A cast robot elbow has an opening through which technicians reach a circuit board, and it needs a removable cover, 100 a year. Take the crossing of the two joint axes as zero, with x pointing away from the opening and z along the forearm. Seen from the side, the casting's edge runs through (x, z) = (-10, -90), (-9, 0), (-20, 55), (-46, 96) and (-90, 116). The cover continues the casting's smooth oval surface, which bulges to x = -71 and about 71 mm to each side. Board and wires reach x = -50. Four lugs with M3 threads face the opening at x = -4, y = ±54, z = -10 and x = -12, y = ±53, z = 46. A foam strip 1.5 mm thick lies on the edge and seals when squeezed to 1 mm. People work beside the arm and may touch or knock it.

The cover is a doubly curved shell, roughly 170 x 140 x 60 mm. A mould would hardly pay at 100 a year, so it is printed from PA12 powder and painted. The nylon gives way under a knock.

The wall is 3 mm, because the motor's wires loop close behind it. The outside follows the casting's surface, so no step catches a sleeve.

The edge stays 1 mm off the casting. Four bosses set that gap. They reach past the edge, about 5 mm into the opening, and stand on the lugs. Tightening the screws therefore can't crush the foam further. The lugs are flat, so sideways only the screws locate the cover, with 0.2 mm of play each way in their holes.

Each boss is 10 mm thick and 8 mm at its tip, with a 3.4 mm hole. The screw's head sits 15 mm above the lug in a 6.6 mm counterbore, below the surface. All four screws point along x, so the cover comes straight off.

The model, in FreeCAD:

```python
"""Elbow cover."""

import math
import FreeCAD as App
import Part
from FreeCAD import Vector

ELBOW_ROWS = ((92, 72, 92, -72, 72), (85, 72, 55, -72, 72), (78, 74, 10, -70, 72), (72, 78, -36, -52, 72), (67, 85, -65, -12, 71), (63, 96, -71, 45, 68),
              (58, 122, -65, 105, 63), (53, 165, -56, 165, 55), (49, 208, -50, 208, 49), (48, 232, -48, 232, 48))
COVER_WALL = 3
COVER_GAP = 1
ELBOW_COVER = dict(edge=((-10, -90), (-9, 0), (-20, 55), (-46, 96), (-90, 116)), way=-1, screws=((-4, 54, -10, 15), (-12, 53, 46, 15)))
COVER_SCREW = 3
COVER_BOSS = 9
CLEAR = {2.5: 2.9, 3: 3.4, 4: 4.5, 5: 5.5, 6: 6.6, 8: 9, 10: 11}
X = Vector(1, 0, 0)
Y = Vector(0, 1, 0)
SIDES = (-1, 1)


def evenly(rows, count):
    """Rows at even steps, on smooth curves through the given ones."""
    steps = [(math.dist(a[:2], b[:2]) + math.dist(a[2:4], b[2:4])) / 2 for a, b in zip(rows, rows[1:])]
    rates = [[(v - u) / h for u, v in zip(a, b)] for a, b, h in zip(rows, rows[1:], steps)]
    slopes = [rates[0], *([(p + q) / 2 if p and q else 0 for p, q in zip(a, b)] for a, b in zip(rates, rates[1:])), rates[-1]]
    for i in range(count):
        s, k = i * sum(steps) / (count - 1), 0
        while k < len(steps) - 1 and s > steps[k]:
            s, k = s - steps[k], k + 1
        t, h = s / steps[k], steps[k]
        yield [(1 + 2 * t) * (1 - t) ** 2 * a + t * (1 - t) ** 2 * h * p + t * t * (3 - 2 * t) * b + t * t * (t - 1) * h * q
               for a, b, p, q in zip(rows[k], rows[k + 1], slopes[k], slopes[k + 1])]


def spline(points, start, end):
    """A cubic spline through five points at parameters 0 to 4, with the given end derivatives."""
    a, b, c, d, e = points
    second, sixth = a + start / 3, e - end / 3
    p, q = b - second / 4, d - sixth / 4
    fourth = (c * 7 - (p + q) * 2) / 4
    third, fifth = (p * 12 - fourth * 2) / 7, (q * 12 - fourth * 2) / 7
    curve = Part.BSplineCurve()
    curve.buildFromPolesMultsKnots([a, second, third, fourth, fifth, sixth, e], [4, 1, 1, 1, 4], [0.0, 1.0, 2.0, 3.0, 4.0], False, 3)
    return curve.toShape()


def limb(rows, wall=0):
    """A link's smooth body, lofted through oval sections; with a wall, the room inside it."""
    fine, wires = list(evenly(rows, 4 * len(rows))), []
    for k, (xi, zi, xo, zo, half) in enumerate(fine):
        inner, outer = Vector(xi, 0, zi), Vector(xo, 0, zo)
        across = (outer - inner).normalize()
        before, after = fine[max(k - 1, 0)], fine[min(k + 1, len(fine) - 1)]
        slant = [across.cross(Vector(after[i] - before[i], 0, after[i + 1] - before[i + 1]).normalize()).Length for i in (0, 2)]
        inner, outer = inner + across * (wall / slant[0]), outer - across * (wall / slant[1])
        middle, long, side, step = (inner + outer) / 2, (outer - inner) / 2, Vector(0, half - wall, 0), math.pi / 8
        points = [middle + long * math.cos(j * step) + side * math.sin(j * step) for j in range(17)]
        ways = [(side * math.cos(j * step) - long * math.sin(j * step)) * step for j in range(17)]
        wires.append(Part.Wire([spline(points[j:j + 5], ways[j], ways[j + 4]) for j in (0, 4, 8, 12)]))
    return Part.makeLoft(wires, True, False, False, 8)


def rod(point, way, d, length):
    return Part.makeCylinder(d / 2, length, point, way)


def cover_zone(c, gap=0):
    """All that lies on a cover's side of its edge."""
    points = [Vector(x, -150, z) for x, z in c["edge"]]
    curve = Part.BSplineCurve()
    curve.interpolate(points)
    points = [p + Y.cross(curve.tangent(curve.parameter(p))[0]) * (gap * c["way"]) for p in points]
    far = [Vector(c["way"] * 200, -150, p.z) for p in (points[-1], points[0])]
    edge = Part.BSplineCurve()
    edge.interpolate(points)
    wire = Part.Wire([edge.toShape(), *Part.makePolygon([points[-1], *far, points[0]]).Edges])
    return Part.Face(wire).extrude(Y * 300)


def cover_screws(c):
    """Seat on the casting, and length of the boss, for each screw."""
    return [(Vector(x, side * y, z), boss) for x, y, z, boss in c["screws"] for side in SIDES]


rows = ELBOW_ROWS
c = ELBOW_COVER
way = X * c["way"]

lid = limb(rows).common(cover_zone(c, COVER_GAP))
lid = lid.cut(limb(rows, COVER_WALL).cut([rod(p, way, COVER_BOSS + 1, 120) for p, _ in cover_screws(c)]))
for p, boss in cover_screws(c):
    lid = lid.fuse(rod(p, way, COVER_BOSS - 1, boss - 1))
    lid = lid.cut(rod(p - way, way, CLEAR[COVER_SCREW], boss + 1))
    lid = lid.cut(rod(p + way * boss, way, 6.6, 120 - boss))

result = lid.removeSplitter()
Part.show(result)
```
